- Job: the pelvic frame of a load-carrying exoskeleton. It wraps the wearer's back and sides and carries both legs.
- Datum: midway between the hip axes; x forward, y sideways, z up.
- Outer side faces at y = ±210. On each: a hip bearing housing at x 0, z 0 (spigot 68.7 mm, twelve M3 on a 78 circle) and an actuator pivot housing at x -70, z -42 (spigot 49.7 mm, ten M3 on a 58 circle).
- Also on each side: a potentiometer with an M10 x 0.75 neck at x -7, z 57, and a gear guard on two M3 screws, 55 mm from the hip axis at 140° and 265°.
- Rear face at x = -158: two 25 mm square spines at y ±52, with M6 bolts at z -62 and 7. Ribs and a skin, shaped to suit, close a box behind it.
- Keep out of the wearer's room: |y| under 200, ahead of x = -150, with its rear corners rounded by 60 mm.
- Loads, 45 mm outside a side face: up to 2200 N at the hip, 1700 N at the pivot.
- Outdoors, against sweat. Five a year; no moulds, no composites.

The side loads stand 45 mm off the plate, so it is bent and twisted as well as pulled. I use 6 mm 7075-T6. Six millimetres also gives the bearings' M3 screws 5 mm of thread.

One flat blank is laser-cut and rolled to a U, which needs no mould. The inner radius of 48 mm stretches the outside by 3 / 51 = 5.9%, too close to what hardened 7075 stands. The blank is solution treated, rolled soft and then aged to T6. Bearing and screw holes are drilled in a jig afterwards, so bending cannot shift them.

The back is a band 105 mm high. The sides widen round the two bearing housings and rise round the potentiometer, leaving metal outside each screw circle. The bores are 69 and 50 mm, 0.3 over the spigots. Two 64 mm windows at y ±102 save mass. The ribs' threads are countersunk on the wearer's side, and the plate is painted.

The model, in CadQuery:

```python
"""Harness. The front wall of the pelvis's box, and both its sides."""

import math
import cadquery as cq

CLEAR = {3: 3.4, 4: 4.5, 5: 5.5, 6: 6.6}
LEAD_IN = 0.5
EDGE_BREAK = 0.2  # brushed off the cut edges of sheet that is too large for the tumbler
HARNESS_Y, HARNESS_T, HARNESS_BACK, HARNESS_BEND = 210, 6, -158, 48  # 392 clear between the gear guards, for hips up to 387
HARNESS_BAND = (-80, 25)  # the band's edges from the hip axis
HARNESS_NOSE, HARNESS_PEAK, HARNESS_KEEL = 50, 22, -95
WINDOW_D, WINDOWS = 64, [(way * 102, sum(HARNESS_BAND) / 2) for way in (-1, 1)]  # in the harness's back, for lightness
RIB_T = 8
RIB_SCREWS = (76, 120)
RIB_SCREW_ANGLE = 48
PIVOT = (-70, -42)  # the actuator's pivot from the hip axis
HIP = dict(d=86, bore=50, race=66, wide=8, spigot=5, circle=78, screws=12)  # crossed-roller bearing 50 x 66 x 8, 7.2 kN static: 2200 N on an overhang of 40 counts as 5.3 kN
SWING = dict(d=66, bore=35, race=47, wide=14, spigot=8, circle=58, screws=10)  # two angular-contact bearings 71807-B, 35 x 47 x 7, back to back for the actuator's overhang
SPIGOT_OVER = 3
MODULE = 1
GEAR_TEETH = 88
PINION_TEETH = 26
POT_ANGLE, POT_R = 97, MODULE * (GEAR_TEETH + PINION_TEETH) / 2
POT_NECK = (10, 0.75, 5)
GUARD_EARS = (140, 265)
GUARD_EAR_R = 55
SPINE = 25
SPINE_Y = 52
SPINE_BOLTS = (-62, 7)


def polar(r, angle):
    return r * math.cos(math.radians(angle)), r * math.sin(math.radians(angle))


def circle(d, count, start=0):
    """Evenly spaced places on a circle."""
    return [polar(d / 2, start + 360 * k / count) for k in range(count)]


def taut(plane, *wheels):
    """The outline of a band drawn anticlockwise round circles (x, y, r); a negative r is a hollow."""
    normals = [math.atan2(b[1] - a[1], b[0] - a[0]) - math.acos((a[2] - b[2]) / math.dist(a[:2], b[:2])) for a, b in zip(wheels, wheels[1:] + wheels[:1])]
    on = lambda w, t: (w[0] + w[2] * math.cos(t), w[1] + w[2] * math.sin(t))
    outline = plane.moveTo(*on(wheels[0], normals[-1]))
    for k, w in enumerate(wheels):
        a, b = normals[k - 1], normals[k]
        if k:
            outline = outline.lineTo(*on(w, a))
        if w[2]:
            turn = (b - a) % math.tau if w[2] > 0 else -((a - b) % math.tau)
            outline = outline.threePointArc(on(w, a + turn / 2), on(w, b))
    return outline.close()


POT_AT = polar(POT_R, POT_ANGLE)
GUARD_SCREWS = [polar(GUARD_EAR_R, a) for a in GUARD_EARS]
SKIN_R = HARNESS_BEND + HARNESS_T + SPINE
BEND_X = HARNESS_BACK + HARNESS_T + HARNESS_BEND
BEND_Y = HARNESS_Y - HARNESS_T - HARNESS_BEND
SKIN_Y = HARNESS_Y - SKIN_R
RIBS = (HARNESS_BAND[0] + RIB_T / 2, HARNESS_BAND[1] - RIB_T / 2)


def harness_side(plane):
    """One side of the harness, from the start of its bend forward; it blends into both edges of the band."""
    low, high = HARNESS_BAND
    return taut(plane, (BEND_X, low, 0), (BEND_X + 1, low - 25, -25), (PIVOT[0] + 10, HARNESS_KEEL + 40, 40), (0, 0, HARNESS_NOSE), (*POT_AT, HARNESS_PEAK), (BEND_X + 12, high + 40, -40), (BEND_X, high, 0))


def mid_bend(r):
    """The middle of the bend's arc of radius r."""
    x, y = polar(r, 135)
    return BEND_X + x, BEND_Y + y


def rib_exits():
    """Where the ribs' tapped holes come out of the harness, on the wearer's side"""
    exits = []
    # the bend's screws point at the centre of the skin's bend, not of the harness's
    x, y = polar(1, 180 - RIB_SCREW_ANGLE)
    reach = (BEND_Y - SKIN_Y) * y + math.sqrt(HARNESS_BEND**2 - ((BEND_Y - SKIN_Y) * x) ** 2)
    for way in (1, -1):
        for z in RIBS:
            for screw_y in RIB_SCREWS:
                exits.append(cq.Plane((HARNESS_BACK + HARNESS_T, way * screw_y, z), (0, 0, 1), (1, 0, 0)))
            exits.append(cq.Plane((BEND_X + reach * x, way * (SKIN_Y + reach * y), z), (0, 0, 1), (-x, -way * y, 0)))
    return exits


inner = HARNESS_Y - HARNESS_T
band = (
    cq.Workplane("XY", origin=(0, 0, HARNESS_BAND[0]))
    .moveTo(HARNESS_BACK, 0)
    .lineTo(HARNESS_BACK, BEND_Y)
    .threePointArc(mid_bend(HARNESS_BEND + HARNESS_T), (BEND_X, HARNESS_Y))
    .lineTo(BEND_X, inner)
    .threePointArc(mid_bend(HARNESS_BEND), (HARNESS_BACK + HARNESS_T, BEND_Y))
    .lineTo(HARNESS_BACK + HARNESS_T, 0)
    .close()
    .extrude(HARNESS_BAND[1] - HARNESS_BAND[0])
)
half = band.union(harness_side(cq.Workplane("XZ", origin=(0, HARNESS_Y, 0))).extrude(HARNESS_T))
piece = half.union(half.mirror("XZ"))

back = cq.Workplane("YZ", origin=(HARNESS_BACK, 0, 0))
piece = piece.cut(back.pushPoints(WINDOWS).circle(WINDOW_D / 2).extrude(HARNESS_T))

# both rims of the sheet, without the bend lines and the edges across its thickness
piece = piece.edges("not |Z").filter(lambda e: abs(e.Length() - HARNESS_T) > 0.001).chamfer(EDGE_BREAK)


def through_sides(d, spots):
    """Holes through both sides."""
    return cq.Workplane("XZ").pushPoints(spots).circle(d / 2).extrude(HARNESS_Y + 1, both=True)


for (x, z), disc in (((0, 0), HIP), (PIVOT, SWING)):
    piece = piece.cut(through_sides(disc["race"] + SPIGOT_OVER, [(x, z)]))
    piece = piece.cut(through_sides(3, [(x + p, z + q) for p, q in circle(disc["circle"], disc["screws"])]))
piece = piece.cut(through_sides(POT_NECK[0], [POT_AT]))
piece = piece.cut(through_sides(3, GUARD_SCREWS))
piece = piece.cut(
    back.pushPoints([(y, z) for y in (-SPINE_Y, SPINE_Y) for z in SPINE_BOLTS]).circle(CLEAR[6] / 2).extrude(HARNESS_T)
)

# the ribs' tapped holes, with a lead-in on the wearer's side
tapped = (
    cq.Workplane("XZ")
    .polyline([(0, -2 * HARNESS_T), (1.5, -2 * HARNESS_T), (1.5, -LEAD_IN), (1.5 + LEAD_IN + 1, 1), (0, 1)])
    .close()
    .revolve(360, (0, 0, 0), (0, 1, 0))
    .val()
)
for face in rib_exits():
    piece = piece.cut(cq.Workplane(obj=tapped.moved(face.location)))

result = piece
```
